So that a switch's pointer shows where the blades really are, a rocker carries the rotor's motion to it. The rocker turns on a 6 mm stud, with 3.3 mm between collar and clip. From that stud, the rotor's axis lies 117.2 mm towards the load end and 13.4 mm towards the duct; an 8 mm pin moves round it at 57 mm radius, 25° to either side of the line between the two centres. At 70.3 mm towards the pointer end stands the pointer's lever, a 3 mm plate with an 11.5 mm fork; at ON it leans 15.4° from square to the rocker's plate. The rocker must carry the fork from 16.8 mm on the duct side at OFF to 35 mm on the cover side at ON. A tension spring of about 12 N, hooked to a 4 mm pin on the rocker, also holds the open rotor on its stop. 1,500 a year, 8,000 operations, dry hall.

The two ends lie almost opposite each other across the stud, so one straight, flat lever does the job. It swings 20° to either side of the line of centres, 40° in all.

On the rotor's side, the pin's distance from the stud changes from 70.6 mm at the ends to 61 mm in the middle. It therefore runs in a slot, 8.5 mm wide, with 0.75 mm to spare at each end of that 9.6 mm of travel. The arm round it is 16 mm wide.

On the pointer's side the lever narrows to an 8 mm finger. At ON it crosses the fork at 26.5° and takes up 8 / cos 26.5° + 3 x tan 26.5° = 10.44 mm along its swing. As the pointer's lever leans 15.4° there, that fills 10.44 x cos 15.4° + 3 x sin 15.4° = 10.9 mm of the fork's 11.5 mm, so a much wider finger would jam. It reaches 87 mm, enough to stay through the fork at both ends.

The body is widest at the stud, 24 mm. A short side arm holds the spring's pin at 15 mm radius, for 12 N x 14.8 mm = 0.18 Nm towards OFF. Laser-cut 3 mm S355 needs no tool; zinc protects it.

CAD program (OpenSCAD, mm):

```openscad
// Rocker. Carries the rotor's position to the pointer; its spring keeps the open rotor on its stop until the switch is thrown to ON.

$fn = 96;

PLATE = 3;
AXIS_X = -214;  // the rotor's axis, from the pointer end
AXIS_Z = 45;
SHAFT = [AXIS_X, -AXIS_Z];
PIN_D = 6;
PLAY = 0.2;
ROTOR_SWING = 50;
GROOVE_D = 4;
HUB = [-66.5, 113.5];
LEVER_Z = -28;
LINK_PIN_R = 57;
LINK_D = 8;
ROCKER_R = 118;

function polar(r, angle) = [r * cos(angle), r * sin(angle)];
function heading(v) = atan2(v[1], v[0]);

LEVER_X = LEVER_Z + PLATE / 2;
LINK_LINE = heading([LEVER_X, HUB[0]] - SHAFT);
LINK_PIN = polar(LINK_PIN_R, LINK_LINE - ROTOR_SWING / 2);
ROCKER_AT = polar(ROCKER_R, LINK_LINE);
ROCKER_ANGLE = heading(ROCKER_AT - LINK_PIN);
ROCKER_EYE = polar(15, -105);
ROCKER_ANCHOR = polar(norm(ROCKER_EYE), heading(ROCKER_EYE) - ROCKER_ANGLE);

near = LINK_PIN_R - ROCKER_R;
far = -norm(ROCKER_AT - LINK_PIN);

module arm(start, end, width) {
    hull()
        for (p = [start, end])
            translate(p) circle(d = width);
}

module rocker() {
    linear_extrude(PLATE)
        difference() {
            union() {
                arm([far, 0], [0, 0], 16);
                polygon([[near, -8], [0, -12], [62, -4], [62, 4], [0, 12], [near, 8]]);
                arm([56, 0], [83, 0], 8);
                arm([0, 0], ROCKER_ANCHOR, 12);
            }
            arm([far - 0.5, 0], [near + 0.5, 0], LINK_D + 0.5);
            circle(d = PIN_D + PLAY);
            translate(ROCKER_ANCHOR) circle(d = GROOVE_D);
        }
}

rocker();
```
